The lower end of a frameless belt-drive motor needs a cover that carries one shaft bearing and joins the motor to a steel plate 8 mm thick, along which the motor slides by 5 mm to tension its belt. Heights are above the bench: the plate's top is at 95 and has a guide slot 34.6 mm wide; a 6000 bearing, 26 mm outside, sits at 97 to 105 on a 2 mm wave spring of 50 N. The motor's can starts at 105, is 72 mm outside with a 60 mm bore and has three M3 threads on a 66 mm circle, reached by M3x25 screws from under the plate; the windings start at 110. The belt pulls the 10 mm shaft sideways with 100 N below the plate, and 150 motors are built a year.

Rotor and stator stay concentric only if the bearing seat and the can's register share an axis. Both are therefore turned in one chucking, from a sawn aluminium blank.

The 26 mm seat starts at 95, which leaves the wave spring its 2 mm under the bearing. The register is 59.96 mm across and enters the can's bore by 3 mm. It ends at 108, 2 mm short of the windings.

Below, a 33.96 mm spigot runs in the plate's slot and guides the motor as the belt is tensioned. It is 7 mm long in an 8 mm plate, so it never stands out underneath. Its 20 mm bore clears the shaft and leaves a ledge for the spring.

The body is 10 mm thick and 72 mm across, like the can. Three 3.4 mm holes let the long screws clamp plate, flange and can together. It is anodised, with the fits masked.

The part in build123d (millimetres):

```python
"""Motor flange."""

import math
from build123d import *

BOTTOM = 55
BASE = 12
FLOOR = BOTTOM + BASE
WAVE_SPRING = 2
DAMPER, DRIVE_PLATE = 20, 8
DRIVE_UNDER = FLOOR + DAMPER
DRIVE_TOP = DRIVE_UNDER + DRIVE_PLATE
SPIGOT = 34
CAN = 72
CAN_BOLTS = 66
MOTOR_BEARINGS = (97, 160)
CAN_Z = (105, 172)
CLEAR = {3: 3.4, 4: 4.5, 5: 5.5, 6: 6.6, 8: 9}
ADD = Mode.ADD
CUT = Mode.SUBTRACT


def polar(radius, angle, centre=(0, 0)):
    return centre[0] + radius * math.cos(math.radians(angle)), centre[1] + radius * math.sin(math.radians(angle))


def pattern(diameter, count, start=0, centre=(0, 0)):
    return [polar(diameter / 2, start + 360 * k / count, centre) for k in range(count)]


def outline(points):
    """A closed sketch through (u, v) corners; a third number rounds the corner."""
    corners = []
    for k, point in enumerate(points):
        before, here, after = (Vector(*p[:2]) for p in (points[k - 1], point, points[(k + 1) % len(points)]))
        radius = point[2] if len(point) > 2 else 0
        if radius:
            a, b = (before - here).normalized(), (after - here).normalized()
            half = math.acos(a.dot(b)) / 2
            corners.append((here + a * (radius / math.tan(half)), here + (a + b).normalized() * (radius / math.sin(half) - radius), here + b * (radius / math.tan(half))))
        else:
            corners.append((here, None, here))
    edges = []
    for (start, crown, end), following in zip(corners, corners[1:] + corners[:1]):
        if crown is not None:
            edges.append(Edge.make_three_point_arc(start, crown, end))
        if (following[0] - end).length > 1e-6:
            edges.append(Edge.make_line(end, following[0]))
    return Face(Wire(edges))


def disc(diameter, at=(0, 0)):
    return Face(Wire.make_circle(diameter / 2, Plane((*at, 0))))


def prism(sketches, start, end, along="z", mode=ADD):
    """Extrudes along an axis or off a plane. A sketch's u, v are x, y along z; x, z along y; y, z along x."""
    low, high = sorted((start, end))
    if isinstance(along, Plane):
        plane = along.offset(low)
    else:
        plane = {"x": Plane.YZ.offset(low), "y": Plane.XZ.offset(-high), "z": Plane.XY.offset(low)}[along]
    faces = [plane * sketch for sketch in (sketches if isinstance(sketches, list) else [sketches])]
    extrude(faces, high - low, dir=plane.z_dir, mode=mode)


def rods(diameter, at, start, end, along="z", mode=ADD):
    prism([disc(diameter, p) for p in at], start, end, along, mode)


def holes(diameter, at, start, end, along="z"):
    rods(diameter, at, start, end, along, CUT)


def turned(points, at=(0, 0), mode=ADD):
    """Revolves (diameter, z) corners about an upright axis; a third number chamfers the corner."""
    corners = []
    for k, point in enumerate(points):
        before, here, after = (Vector(p[0] / 2, p[1]) for p in (points[k - 1], point, points[(k + 1) % len(points)]))
        corners += [here + (other - here).normalized() * point[2] for other in (before, after)] if len(point) > 2 else [here]
    revolve(Plane((*at, 0), (1, 0, 0), (0, -1, 0)) * outline([(c.X, c.Y) for c in corners]), Axis((*at, 0), (0, 0, 1)), mode=mode)


low, seat = DRIVE_UNDER + 1, MOTOR_BEARINGS[0] - WAVE_SPRING
with BuildPart() as part:
    turned([(20, low), (SPIGOT - 0.04, low, 0.5), (SPIGOT - 0.04, DRIVE_TOP), (CAN, DRIVE_TOP, 0.5), (CAN, CAN_Z[0], 0.5), (59.96, CAN_Z[0]), (59.96, CAN_Z[0] + 3, 0.5),
            (26, CAN_Z[0] + 3, 0.5), (26, seat), (20, seat)])
    holes(CLEAR[3], pattern(CAN_BOLTS, 3), DRIVE_TOP, CAN_Z[0])

result = part.part
```
